Four link ends in a glass lifter's tilt mechanism pivot on one side of a steel cheek only, because no shaft runs across between the cheeks. Design the journal they turn on; 1,200 a year.

Measure from the cheek's inner face. The link's bronze bush has a 20 mm bore and reaches from 3.6 to 17 mm, with a 32 mm flange on the cheek's side. A fitted 12 mm bolt comes through the cheek, and its nut and a 30 mm washer draw the stack together with about 27 kN. The link must still turn freely.

The link pushes with up to 12.8 kN, centred 11 mm from the cheek, and swings through up to 132 degrees by hand. The bush is greased at assembly. Outdoor use.

The load stands off the cheek, so it tries to tip the journal: 12.8 kN x 11 mm = 141 N m. I don't want the edge of the bolt hole to take that. A 34 mm flange lets the cheek's face do it. Clamped with 27 kN, a stiff flange would tip about its rim only at some 445 N m, but one 3 mm thick bends long before its rim bears all of that force. So I count on the journal's own edge alone: 27 kN x 9.95 mm = 269 N m, still 1.9 times the load.

The journal is 19.9 mm across, for 0.1 mm of play before the bush is pressed in, and has a 12 mm bore for the fitted bolt. Beside the flange it sees 12.8 kN x 8 mm = 102 N m on 671 mm³, or 152 MPa. Quenched and tempered 42CrMo4 carries that easily and wears well against bronze.

The flange is 3 mm thick and the journal 14.6 mm long. The washer therefore clamps the sleeve, not the link, which keeps 0.6 mm free at each side. It is turned from bar and zinc plated.

The model, in CadQuery:

```python
"""Pivot sleeve. The flange's top, at z = 3, bears on the cheek's inner face; the brief's distances run down from there."""

import cadquery as cq

CHAMFER = 0.5
RUN = 0.1  # play of a journal, on the diameter; pressing a bush in takes half of it
END_PLAY = 0.6  # outlasts the plates' tolerance, their coat and the pull of the welds
PLATE = 12  # thickness of the link
JOURNAL_D = 20
PIN_D = 12
SLEEVE_FLANGE = (34, 3)  # diameter, thickness; each link runs on two sleeves, which the bolts clamp to the cheeks
LINK_GAP = 2


def flanged_bush(bore, d, length, flange_d, flange):
    """The flange stands on z = 0 and the body reaches down."""
    return (
        cq.Workplane("XY")
        .circle(flange_d / 2)
        .extrude(flange)
        .faces("<Z")
        .workplane()
        .circle(d / 2)
        .extrude(length)
        .faces(">Z")
        .workplane()
        .hole(bore)
        .faces("<Z or >Z")
        .edges()
        .chamfer(CHAMFER)
    )


JOURNAL_LENGTH = LINK_GAP + PLATE + END_PLAY

result = flanged_bush(PIN_D, JOURNAL_D - RUN, JOURNAL_LENGTH, *SLEEVE_FLANGE)
```
